The brush deck and the squeegee of a scrubbing robot are raised and lowered on flat steel links. At both ends of each link a bush turns on a fixed pin.

Requirements:

- Seat: a reamed 16 mm hole in a 6 mm thick link.
- Pin: stainless, 11.94 mm in diameter.
- On one side a steel plate stands 7 mm from the link's face; the link must not rub on it. On the other side a retaining clip sits on the pin, 0.75 mm beyond the link's face.
- Load: up to 600 N across the pin in normal work, and 1,500 N for a moment if the squeegee catches. Motion is slow and covers less than half a turn.
- Constantly wet with detergent and grit; never greased.
- 4,800 a year, so it should need only one set-up.

Slow swinging in dirty water without grease suits acetal on a stainless pin. The bush is turned from rod in one chucking, which keeps the bore true to the outside.

The body is 16.09 mm, a press fit of 0.09 mm in the link. Pressing closes the bore inside the link, so it is turned to 12.1 mm and ends there at 12.0, which leaves 0.06 mm on the pin. A chamfer leads the body into the hole.

A 21 mm flange, 6.4 mm thick, fills the space to the neighbouring plate but for 0.6 mm. It does the work of a separate spacer. On the clip's side the body stands 0.2 mm proud, so the clip meets plastic and not the link.

Only the 6 mm of bore inside the link carry the load, since the flange is not squeezed and its bore stays at 12.1 mm. The 600 N of normal work press them with 600 / (12 × 6) = 8 MPa, and 1,500 N with 1,500 / (12 × 6) = 21 MPa for a moment, a third of acetal's yield stress of about 65 MPa.

CAD program (build123d, mm):

```python
"""Link bush."""

from build123d import *

BUSH, BUSH_BORE = [(7.55, -6.2), (8.045, -5.7), (8.045, 0), (10.5, 0), (10.5, 6.4)], 12.1  # the press fit closes the bore to 12 inside the link


def outline(points, radius=0, plane=Plane.XY):
    """A polygon with rounded corners."""
    if sum(a[0] * b[1] - a[1] * b[0] for a, b in zip(points, points[1:] + points[:1])) < 0:
        points = points[::-1]
    with BuildSketch(plane, mode=Mode.PRIVATE) as sketch:
        Polygon(*points, align=None)
        if radius:
            fillet(sketch.vertices(), radius)
    return sketch.sketch


def turned(outside, inside=0):
    """Revolves an (r, z) contour; inside is a contour too, or the diameter of a plain bore."""
    if not isinstance(inside, list):
        inside = [(inside / 2, outside[0][1]), (inside / 2, outside[-1][1])]
    revolve(outline(outside + inside[::-1], plane=Plane.XZ), Axis.Z)


with BuildPart() as bush:
    turned(BUSH, BUSH_BORE)

result = bush.part
```
